The undriven side of a motor-opened lid turns through 90 degrees on this part, which must also let two 2.4 mm cables cross into the lid on the hinge's axis. It is carried by a fixed 12 mm plate with a 32 mm bore and four 5.5 mm holes on a 20 mm radius; taking the plate's inner face as zero, the lid's arm has a polymer bush of 12.04 mm bore from 19 to 34 mm outward, and inside the plate there is room to a radius of 32 mm. The load is half of a 3 kg lid plus a hand's push of some 30 N, outdoors and without grease, in 100 robots a year.

Under 50 N hardly stress a 12 mm journal, so it can be hollow. A 7 mm bore passes both cables with room to twist and leaves a 2.5 mm wall. Sharp mouths would chafe through the cables' jackets as the lid turns, so each mouth of the bore has a smooth 1 mm radius; the journal's end face, 1.5 mm wide, has room for it.

I turn it from stainless 303: it cuts well, and a dry polymer bush needs a journal that doesn't rust. Pilot and journal come from one chucking, so they share an axis. The journal measures 11.97 mm, for 0.07 mm of play.

A 52 mm flange, 8 mm thick, lies against the plate's inner face with four M5 threads, and the screws come from outside. The pilot, 31.96 mm across, centres it in the plate. From there a 20 mm neck runs out to a shoulder at 19 mm, where the bush begins, so the lid can't wander inward. The journal ends at 33 mm with a chamfer that leads the bush on.

CAD program (build123d, mm):

```python
"""Hinge pin."""

import math
from functools import cache
from build123d import *

CHEEK_X = 104
GEAR_PILOT = 32
GEAR_SCREW_R = 20
HINGE_ARM_X = 132
HINGE_ARM_T = 16
HINGE_SHAFT_D = 12
CUT = Mode.SUBTRACT


def level(z):
    return Plane.XY.offset(z)


def ring_of(radius, count, start=0):
    return [(radius * math.cos(a), radius * math.sin(a)) for a in (math.radians(start + 360 * k / count) for k in range(count))]


def outline(plane, corners):
    """A sketch from corners (u, v) or (u, v, radius)."""
    with BuildSketch() as sketch:
        Polygon(*[c[:2] for c in corners], align=None)
        for c in corners:
            if len(c) > 2 and c[2]:
                fillet(sketch.vertices().sort_by_distance((c[0], c[1], 0))[0], c[2])
    return plane * sketch.sketch


def rounds(plane, d, points, depth, mode=Mode.ADD):
    with BuildSketch(plane) as sketch:
        with Locations(*points):
            Circle(d / 2)
    extrude(sketch.sketch, amount=depth, dir=plane.z_dir, mode=mode)


def holes(plane, d, points, depth):
    rounds(plane, d, points, depth, CUT)


def turned(profile, mode=Mode.ADD):
    """A profile of (radius, z) revolved about z."""
    revolve(outline(Plane.XZ, profile), Axis.Z, mode=mode)


GEAR_HOLES = ring_of(GEAR_SCREW_R, 4, 45)
PIN_R, PIN_PILOT_R, PIN_SHOULDER_Z, PIN_BORE, PIN_MOUTH_R = HINGE_SHAFT_D / 2 - 0.015, GEAR_PILOT / 2 - 0.02, HINGE_ARM_X - HINGE_ARM_T / 2 - CHEEK_X - 1, 7, 1
PIN_OUTSIDE = [(25.5, -8), (26, -7.5), (26, 0), (PIN_PILOT_R, 0), (PIN_PILOT_R, 7.5), (PIN_PILOT_R - 0.5, 8), (10, 8), (10, PIN_SHOULDER_Z), (PIN_R, PIN_SHOULDER_Z), (PIN_R, PIN_SHOULDER_Z + 13), (PIN_R - 1, PIN_SHOULDER_Z + 14)]


@cache
def make_hinge_pin():
    with BuildPart() as part:
        turned(PIN_OUTSIDE + [(PIN_BORE / 2, PIN_OUTSIDE[-1][1], PIN_MOUTH_R), (PIN_BORE / 2, PIN_OUTSIDE[0][1], PIN_MOUTH_R)])  # round mouths spare the cables
        holes(level(0), 5, GEAR_HOLES, -8)
    return part.part


result = make_hinge_pin()
```
